An air cylinder moves a slide plate through this bracket, pushing with 482 N and pulling with 415 N. The bracket stands in a pocket 22.1 x 46.1 mm and 3 mm deep, long side along the travel, each corner relieved by a 4 mm round centred on it, with two M5 threads 16 mm before and behind its middle; from the middle of the pocket's floor, the rod's axis is 33 mm up, and a fixed plate passes 59 mm up. The rod ends in a round head, 21 mm across and 5.8 mm thick, centred over the pocket, with a 15 mm neck towards the cylinder; the head must drop in from above at assembly, float 1 mm across the rod and have only 0.2 mm of play along it. Yearly need: 600.

The bracket has to hold the head firmly along the rod and leave it free across it. A cross groove 6 mm wide, open at the top, does this, and a U slot 17 mm wide in the rear wall lets the neck through. The groove's floor is 21.5 mm up, 1 mm below the head.

I mill the bracket in one piece from S235 flat and blacken it. The post is 22 x 18 mm and 41 mm high, which leaves a 6 mm wall on each side of the groove. Pushing bends the front wall: 482 x 11.5 / 132 = 42 MPa. Pulling is the smaller force, and most of it enters the slotted rear wall below the rod's axis.

The foot, 22 x 46 x 6 mm, fills the pocket, whose end takes the thrust. The screws only resist tipping: 482 N at 33 mm puts about 400 N on the more heavily loaded M5. They stand clear of the post, with room for their heads.

The part in OpenSCAD (millimetres):

```openscad
// Rod bracket.

$fn = 96;

CLEAR_5 = 5.5;  // clearance hole
SIDES = [-1, 1];
BAR_T = 20;
SLIDE_T = 17;
SEAT_DEPTH = 3;
DATUM_H = 2;
CYL_Z = 65;
FOOT_W = 22;
FOOT_L = 46;
FOOT_T = 6;
FOOT_SCREW_Y = 16;
POST_T = 18;
POST_OVER = 8;
GROOVE_W = 6;
FLOAT = 1;
HEAD_D = 21;
NECK_D = 15;
SLIDE_Z = BAR_T - DATUM_H;
DECK_Z = SLIDE_Z + SLIDE_T;
FOOT_Z = DECK_Z - SEAT_DEPTH;
POST_AXIS = CYL_Z - FOOT_Z;
GROOVE_Z = POST_AXIS - HEAD_D / 2 - FLOAT;
eps = 0.01;

module box_on_floor(x, y, z) {
    translate([-x / 2, -y / 2, 0])
        cube([x, y, z]);
}

module neck_slot() {
    hull()
        for (z = [0, 2 * POST_OVER])
            translate([0, POST_AXIS + z])
                circle(d = NECK_D + 2 * FLOAT);
}

difference() {
    union() {
        box_on_floor(FOOT_W, FOOT_L, FOOT_T);
        box_on_floor(FOOT_W, POST_T, POST_AXIS + POST_OVER);
    }
    for (s = SIDES)
        translate([0, s * FOOT_SCREW_Y, -eps])
            cylinder(d = CLEAR_5, h = FOOT_T + 2 * eps);
    // the coupling drops in from above
    translate([0, 0, GROOVE_Z])
        box_on_floor(FOOT_W + 2 * eps, GROOVE_W, POST_AXIS);
    translate([0, POST_T / 2 + eps, 0])
        rotate([90, 0, 0])
            linear_extrude(POST_T / 2 + eps)
                neck_slot();
}
```
